- Passes the push of a cross pin to the rear of a pen refill, and takes the writing force back.
- Datum: the refill's rear end at rest, x = 0, positive to the rear.
- Refill: rear end 5.4 mm across, body up to 6.0 mm.
- Housing: bore at least 6.2 mm to x = 1.4, then 4.0 mm to a closed end at x = 10.15.
- Steel pin, 1.5 mm across and 8 mm long, crosses the axis at x = 7.8. It is put in through the housing's slots once this part is in place, and is kept in from outside.
- Motion: 4 mm forward and back, plus 0.25 mm at a detent; greased.
- Load: 15 N along the axis.
- Number: 100,000 a year.

It slides in a greased bore and carries only 15 N, so a small acetal moulding does the job.

A head of 5.8 mm, 1 mm thick, covers the refill's end and clears the wide bore. The stem is 3.8 mm, 0.2 mm under its bore. The whole part is 9.6 mm long, which leaves 0.55 mm before the closed end. Its rear edge is tapered to find the bore.

The pin's hole is 1.65 mm, so the dowel drops in by hand. Just over 1 mm of stem remains on each side of it; 15 N on 1.5 × 3.8 mm is under 3 MPa.

A solid 3.8 mm stem would sink as it cools and might bind. I core it from both sides with a pocket 1.4 mm wide, leaving a 1 mm web and 1.2 mm side walls. Pockets and hole all lie in the line of draw, so the mould needs no slides.

CAD program (FreeCAD, mm):

```python
"""Follower. Pushes the refill. Its cross pin rides on a cam, a separate piece around the housing; the cam's wall keeps the pin in."""

import FreeCAD as App
import Part
from FreeCAD import Vector

EDGE = 0.1  # from the head to the pockets
RUN_PLASTIC = 0.2
SLIP = 0.15
LEAD_L, LEAD = 0.5, 0.3  # lead-in of a spigot
REFILL_L = 98.4
REFILL_D = 5.8
RECESS = 1.2
STROKE = 4
PIN_D = 1.5
CAM_X = 102
TOOTH_H = 1.4
NECK_BORE = 4
FOLLOWER_L, HEAD_L, POCKET_W = 9.6, 1, 1.4
FOLLOWER_X = RECESS + REFILL_L
PIN_X = CAM_X + TOOTH_H + STROKE

X_AXIS = Vector(1, 0, 0)


def slot(x, z, length, width, height):
    r = width / 2
    a = length / 2 - r
    outline = Part.Wire([
        Part.LineSegment(Vector(x - a, -r, z), Vector(x + a, -r, z)).toShape(),
        Part.Arc(Vector(x + a, -r, z), Vector(x + a + r, 0, z), Vector(x + a, r, z)).toShape(),
        Part.LineSegment(Vector(x + a, r, z), Vector(x - a, r, z)).toShape(),
        Part.Arc(Vector(x - a, r, z), Vector(x - a - r, 0, z), Vector(x - a, -r, z)).toShape(),
    ])
    return Part.Face(outline).extrude(Vector(0, 0, height))


stem_d = NECK_BORE - RUN_PLASTIC
head = Part.makeCylinder(REFILL_D / 2, HEAD_L, Vector(0, 0, 0), X_AXIS)
stem = Part.makeCylinder(stem_d / 2, FOLLOWER_L - LEAD_L - HEAD_L, Vector(HEAD_L, 0, 0), X_AXIS)
tip = Part.makeCone(stem_d / 2, stem_d / 2 - LEAD, LEAD_L, Vector(FOLLOWER_L - LEAD_L, 0, 0), X_AXIS)
follower = head.fuse(stem).fuse(tip)

pin_hole = Part.makeCylinder((PIN_D + SLIP) / 2, 2 * stem_d, Vector(PIN_X - FOLLOWER_X, 0, -stem_d))

pocket_l = PIN_X - FOLLOWER_X - PIN_D / 2 - 2 * HEAD_L
pocket = slot(HEAD_L + EDGE + pocket_l / 2, HEAD_L / 2, pocket_l, POCKET_W, stem_d / 2)

result = follower.cut(pin_hole).cut(pocket).cut(pocket.mirror(Vector(0, 0, 0), Vector(0, 0, 1)))
Part.show(result)
```
